This pinion turns on a fixed, hardened 3 mm pin in a servo's gearbox. It carries one wheel and drives another. Heights are from the thrust face below it.

- Axial room: 2.45 mm, up to the next gear on the same pin, which turns at another speed.
- Carried wheel: 1 mm thick, ground bore of 4.5, underside at 0.05. It brings in 0.16 N m at stall and must not slip.
- Driven wheel: 50 teeth, module 0.3, pressure angle 25°, profile shift -0.6, axis 9.6 mm away, at heights 1.25 to 2.25.
- Speed: 4,680 rpm, greased.
- Quantity: 3,000 a year.

A distance of 9.6 mm at module 0.3 makes 64 teeth in all, so this pinion has 14. With a shift of +0.6 its root circle is 0.3 x (14 - 2.5 + 1.2) = 3.81 mm, which leaves 0.39 mm of steel round the bore. With 12 teeth only 0.09 would be left.

The teeth run the full 2.35 mm, so the hob passes from end to end. Over the lowest millimetre their tips are ground down to 4.525, and the wheel is pressed on there with 0.025 of interference. The full teeth above form its shoulder.

The bore is ground to 3.03. Pressing the wheel on closes it by about half the play, and it still runs free on the pin. The length leaves 0.1 mm of end play in all.

16MnCr5 is carburised, for hard teeth and a hard bore over a tough core.

The model, in FreeCAD:

```python
"""First pinion. z = 0 is its underside, 0.05 above the thrust face."""

import FreeCAD as App
import Part
from FreeCAD import Vector
from math import acos, cos, pi, radians, sin, tan


class Gear:
    def __init__(self, module, teeth, shift, tip_d, backlash):
        self.module = module
        self.teeth = teeth
        self.shift = shift
        self.tip_d = tip_d
        self.backlash = backlash


PINION_1 = Gear(0.3, 14, 0.6, 5.1, 0.015)
PRESSURE_ANGLE, TOOTH_CHAMFER = 25, 0.1


def root_d(gear):
    return gear.module * (gear.teeth - 2.5 + 2 * gear.shift)


GEAR_BORE = 3.03
WHEEL_1_W = 1
PINION_1_L = 2.35
WHEEL_1_BORE = 4.5
FAST_WHEEL_PRESS = 0.025


def section(points):
    """Half section of a turned piece, from (diameter, height) pairs."""
    corners = [Vector(d / 2, 0, z) for d, z in points]
    return Part.Face(Part.makePolygon(corners + corners[:1]))


def sleeve(bore, outside, length, inner=TOOTH_CHAMFER, outer=TOOTH_CHAMFER):
    """Section of a ring with all four edges chamfered."""
    return [(bore + 2 * inner, 0), (outside - 2 * outer, 0), (outside, outer), (outside, length - outer), (outside - 2 * outer, length),
            (bore + 2 * inner, length), (bore, length - inner), (bore, inner)]


def gaps(gear):
    """The spaces between involute teeth; one tooth points along x."""
    m, alpha = gear.module, radians(PRESSURE_ANGLE)
    base, root, top = m * gear.teeth / 2 * cos(alpha), root_d(gear) / 2, gear.tip_d / 2 + 0.05 * m
    thick = pi / 2 + 2 * gear.shift * tan(alpha) - gear.backlash / m

    def flank(r, side):
        roll = acos(min(base / r, 1))
        half = thick / gear.teeth + tan(alpha) - alpha - tan(roll) + roll
        return Vector(r * cos(pi / gear.teeth - half), side * r * sin(pi / gear.teeth - half), 0)

    foot = root + 0.25 * m  # the root is rounded up to here
    radii = [foot + (top - foot) * k / 5 for k in range(6)]
    flanks = []
    for side in (-1, 1):
        curve = Part.BSplineCurve()
        curve.interpolate([flank(r, side) for r in radii])
        flanks.append(curve.toShape())
    root_arc = Part.Arc(flank(foot, -1), Vector(root, 0, 0), flank(foot, 1)).toShape()
    top_arc = Part.Arc(flank(top, -1), Vector(top, 0, 0), flank(top, 1)).toShape()
    gap = Part.Face(Part.Wire([flanks[0], top_arc, flanks[1], root_arc]))
    return [gap.rotated(Vector(0, 0, 0), Vector(0, 0, 1), (k + 0.5) * 360 / gear.teeth) for k in range(gear.teeth)]


def stub_and_teeth(gear, stub, z, stub_l, length):
    """Outside of a pinion that starts at z, with its lower end turned down for its wheel."""
    c, tip = TOOTH_CHAMFER, gear.tip_d
    return [(stub - 2 * c, z), (stub, z + c), (stub, z + stub_l), (tip, z + stub_l), (tip, z + length - c), (tip - 2 * c, z + length)]


def bored_pinion(gear, stub, stub_l, length):
    """Section of a pinion that runs on the centre pin. Its wheel closes the bore by about half the play."""
    ring = sleeve(GEAR_BORE, gear.tip_d, length)
    return [ring[0], *stub_and_teeth(gear, stub, 0, stub_l, length), *ring[5:]]


PINION_1_SECTION = bored_pinion(PINION_1, WHEEL_1_BORE + FAST_WHEEL_PRESS, WHEEL_1_W, PINION_1_L)
points = PINION_1_SECTION
gear = PINION_1
width = PINION_1_L

blank = section(points).revolve(Vector(0, 0, 0), Vector(0, 0, 1), 360)
# the seam of the blank goes into a gap, so that it splits no tooth
blank = blank.rotated(Vector(0, 0, 0), Vector(0, 0, 1), 180 / gear.teeth)

result = blank.cut([gap.extrude(Vector(0, 0, width)) for gap in gaps(gear)])
Part.show(result)
```
